Please design the plate that joins a gantry robot's long cantilever beam to its pedestal. Take the centre of the plate's top face as datum, x across the beam and y along it.

The beam is a steel hollow section, 250 wide, centred on x = 0 and running past the plate at both ends. Four steel ribs, 20 thick, stand beside it at y = ±170; their feet reach out to x = ±160. Beam and ribs join your plate for good.

Below is the pedestal's flat top. Its M20 bolts come up from underneath at x = ±140 and y = -140, 0 and 140.

In normal running the worst load is 6.7 kN m tipping along the beam, together with 1.6 kN m across it. It stands in a moulding hall with oil mist. We build 60 a year.

This is a flat plate with heavy welds on top and bolts from below, so I cut it by laser from weldable S355.

The outline is 330 x 370. That leaves 5 mm beyond the ribs' feet on every side, for the weld.

The bolts sit only 15 mm from the beam's side. An M20 nut is 30 across flats, so its corners couldn't turn past the wall. I tap the plate instead.

Load per bolt is 6,700 / (2 x 0.325 m) = 10.3 kN along the beam, plus 1,600 / (3 x 0.305 m) = 1.7 kN across, so 12 kN. A thread 19.5 mm deep, about one diameter, carries that easily.

Welding pulls the plate out of flat. The sole is therefore ground afterwards, which brings it to 19.5 mm, and the six holes are drilled and tapped after that. It is painted with the beam.

The model, in CadQuery:

```python
"""Base plate."""

import cadquery as cq

BASE_WIDTH = 330
BASE_LENGTH = 370
BASE_THICK = 19.5
BASE_GRID = (280, 140)  # the grid of EUROMAP 18, tapped M20 for the pedestal's bolts

plate = (
    cq.Workplane("XY")
    .rect(BASE_WIDTH, BASE_LENGTH)
    .extrude(-BASE_THICK)
    .edges("|Z")
    .fillet(10)
)
holes = cq.Workplane("XY").rarray(*BASE_GRID, 2, 3).circle(20 / 2).extrude(-BASE_THICK)

result = plate.cut(holes)
```
